Please design half of a track wheel; two identical halves back to back make one wheel. A robot has four wheels, so we need 16,000 halves a year.

Datum: the wheel's axis and its middle plane. The track's inner face runs 28.6 mm from the axis. Down its middle is a rib 6 mm wide with cogs at 2.09 mm pitch along a 25 mm radius, 75 to a turn and 0.55 mm high. Guide teeth on the track stand 6.85 mm either side of the middle plane.

On driven wheels, a hub with a 7.9 mm spigot and M4 threads on an 8 mm radius carries up to 0.6 N m. On the others, bushes with an 8.08 mm knurled seat are pressed in from both faces. Pupils also use the wheels as gears of module 1 and bolt parts to them on an 8 mm grid. Indoor floors, up to 185 rpm.

At 16,000 a year a mould pays, and one cavity shape does for all wheels. Acetal suits gear teeth and takes a press fit.

Each half is 6.5 mm wide, 0.35 mm clear of the guide teeth. The outer 3 mm is a 56-tooth gear with 28.5 mm tip radius. The inner 3.5 mm is half the pulley, with 75 grooves 0.7 mm deep. Closed, the two gears form flanges 7 mm apart, and the rib runs between them.

Two pegs stand at 45 and 135 degrees, their holes at 225 and 315. The halves therefore close one way only. Turned half round, an odd 75 teeth would be staggered by half a pitch.

The web is 2.5 mm, dished outside and cored from the mating face. A full-depth flower round the 8 mm bore carries twelve 4.2 mm holes. At 0.6 N m, two hub screws take 38 N each.

The part in FreeCAD (millimetres):

```python
"""Wheel half. Two of these, pegged back to back, make a wheel. The outer face lies on z = 0.
Both pegs stand on one side, so the halves close only with the pulley's teeth in line."""

import FreeCAD as App
import Part
from FreeCAD import Vector
from math import atan2, cos, degrees, hypot, radians, sin, sqrt, tan

GRID = 8
HOLE = 4.2  # for M4
BIG_HOLE = 8
GEAR_TEETH, GEAR_MODULE, GEAR_SHIFT, GEAR_W = 56, 1, -0.5, 3
PULLEY_TEETH, PULLEY_R, PULLEY_WALL = 75, 25, 2.5
GROOVE_DEEP, GROOVE_TOP, GROOVE_FLOOR = 0.7, 1.4, 0.8
WHEEL_HALF, WHEEL_WEB, DISH_DEEP, DISH_R = 6.5, 2.5, 1, 23.5
PETAL_R, PETAL_TIP, PETAL_WIDE, PETAL_HALF, PETAL_ROOT, PETAL_POINT = 3.8, 21, 16, 4, 2.5, 0.6
FLOWER_R, BUD_R, SPUR_AT, SPUR_W, CORE_AT, CORE_R = 11, 2.6, 23.9, 3.4, 16.6, 1.9
PEG_D, PEG_L, PEG_AT, PEG_GRIP = 2.4, 2, 6.8, 0.045  # the pegs locate the halves; screws or the axle's collar keep them together


def polar(r, turn, z=0):
    return Vector(r * cos(radians(turn)), r * sin(radians(turn)), z)


def around(shape, count, first=0):
    """Copies of the shape, evenly spaced about the z axis."""
    return [shape.rotated(Vector(0, 0, 0), Vector(0, 0, 1), first + k * 360 / count) for k in range(count)]


def prism(points, height):
    outline = Part.makePolygon([Vector(x, y, 0) for x, y in points + points[:1]])
    return Part.Face(outline).extrude(Vector(0, 0, height))


def gear_outline():
    """Each flank is an arc through three points of the 20 degree involute."""
    pitch_r, pressure = GEAR_MODULE * GEAR_TEETH / 2, radians(20)
    tip_r, root_r = (pitch_r + GEAR_MODULE * (GEAR_SHIFT + k) for k in (1, -1.15))
    base_r = pitch_r * cos(pressure)

    def half_angle(r):
        roll = sqrt((r / base_r) ** 2 - 1)
        return (90 + degrees(2 * GEAR_SHIFT * tan(pressure))) / GEAR_TEETH + degrees(tan(pressure) - pressure - roll + atan2(roll, 1))

    radii, step = (root_r, (root_r + tip_r) / 2, tip_r), 360 / GEAR_TEETH
    edges = []
    for k in range(GEAR_TEETH):
        rising = [polar(r, k * step - half_angle(r)) for r in radii]
        falling = [polar(r, k * step + half_angle(r)) for r in reversed(radii)]
        edges += [Part.Arc(*rising).toShape(), Part.makeLine(rising[-1], falling[0]),
                  Part.Arc(*falling).toShape(), Part.makeLine(falling[-1], polar(root_r, (k + 1) * step - half_angle(root_r)))]
    return Part.Face(Part.Wire(edges))


def flower(height):
    """The raised hub: four round petals and four pointed ones."""
    tip = Part.Arc(Vector(2 * GRID, -PETAL_R, 0), Vector(2 * GRID + PETAL_R, 0, 0), Vector(2 * GRID, PETAL_R, 0)).toShape()
    sides = Part.makePolygon([Vector(2 * GRID, PETAL_R, 0), Vector(GRID, PETAL_R, 0),
                              Vector(GRID, -PETAL_R, 0), Vector(2 * GRID, -PETAL_R, 0)])
    round_petal = Part.Face(Part.Wire([tip] + sides.Edges)).extrude(Vector(0, 0, height))
    pointed_petal = prism([(GRID, -PETAL_ROOT), (PETAL_WIDE, -PETAL_HALF), (PETAL_TIP, -PETAL_POINT),
                           (PETAL_TIP, PETAL_POINT), (PETAL_WIDE, PETAL_HALF), (GRID, PETAL_ROOT)], height)
    buds = [Part.makeCylinder(BUD_R, height, polar(FLOWER_R, 22.5 + k * 45)) for k in range(8)]
    shape = Part.makeCylinder(FLOWER_R, height)
    return shape.multiFuse(around(round_petal, 4) + around(pointed_petal, 4, 45) + buds).removeSplitter()


floor = DISH_DEEP + WHEEL_WEB
gear = gear_outline().extrude(Vector(0, 0, GEAR_W))

# the groove's flanks run on past the rim
groove_out = GROOVE_TOP - GROOVE_FLOOR / 2
groove = prism([(-GROOVE_DEEP, -GROOVE_FLOOR / 2), (GROOVE_DEEP, -groove_out),
                (GROOVE_DEEP, groove_out), (-GROOVE_DEEP, GROOVE_FLOOR / 2)], WHEEL_HALF - GEAR_W)
groove.translate(Vector(PULLEY_R, 0, GEAR_W))
pulley = Part.makeCylinder(PULLEY_R, WHEEL_HALF - GEAR_W, Vector(0, 0, GEAR_W))
pulley = pulley.cut(around(groove, PULLEY_TEETH, 180 / PULLEY_TEETH))
part = gear.fuse(pulley).removeSplitter()

# dish in the outer face
spur = Part.makeBox(SPUR_W, SPUR_W, DISH_DEEP, Vector(-SPUR_W / 2, -SPUR_W / 2, 0))
spur.rotate(Vector(0, 0, 0), Vector(0, 0, 1), 45)
spur.translate(Vector(SPUR_AT, 0, 0))
dish = Part.makeCylinder(DISH_R, DISH_DEEP).cut([flower(DISH_DEEP)] + around(spur, 4))
part = part.cut(dish)

# cored from the mating face
core_h = WHEEL_HALF - floor
core = Part.makeCylinder(PULLEY_R - PULLEY_WALL, core_h).cut(flower(core_h))
core.translate(Vector(0, 0, floor))
part = part.cut(core)
part = part.cut([Part.makeCylinder(CORE_R, core_h, polar(CORE_AT, 45 + k * 90, floor)) for k in range(4)])

holes = [Part.makeCylinder(BIG_HOLE / 2, WHEEL_HALF)]
for radius, first in (GRID, 0), (2 * GRID, 0), (hypot(GRID, GRID), 45):
    holes += [Part.makeCylinder(HOLE / 2, WHEEL_HALF, polar(radius, first + k * 90)) for k in range(4)]
part = part.cut(holes)

pegs = [Part.makeCylinder(PEG_D / 2 + PEG_GRIP, PEG_L, polar(PEG_AT, turn, WHEEL_HALF)) for turn in (45, 135)]
sockets = [Part.makeCylinder(PEG_D / 2, PEG_L + 0.5, polar(PEG_AT, turn, WHEEL_HALF - PEG_L - 0.5)) for turn in (225, 315)]
part = part.multiFuse(pegs).cut(sockets)

result = part.removeSplitter()
Part.show(result)
```
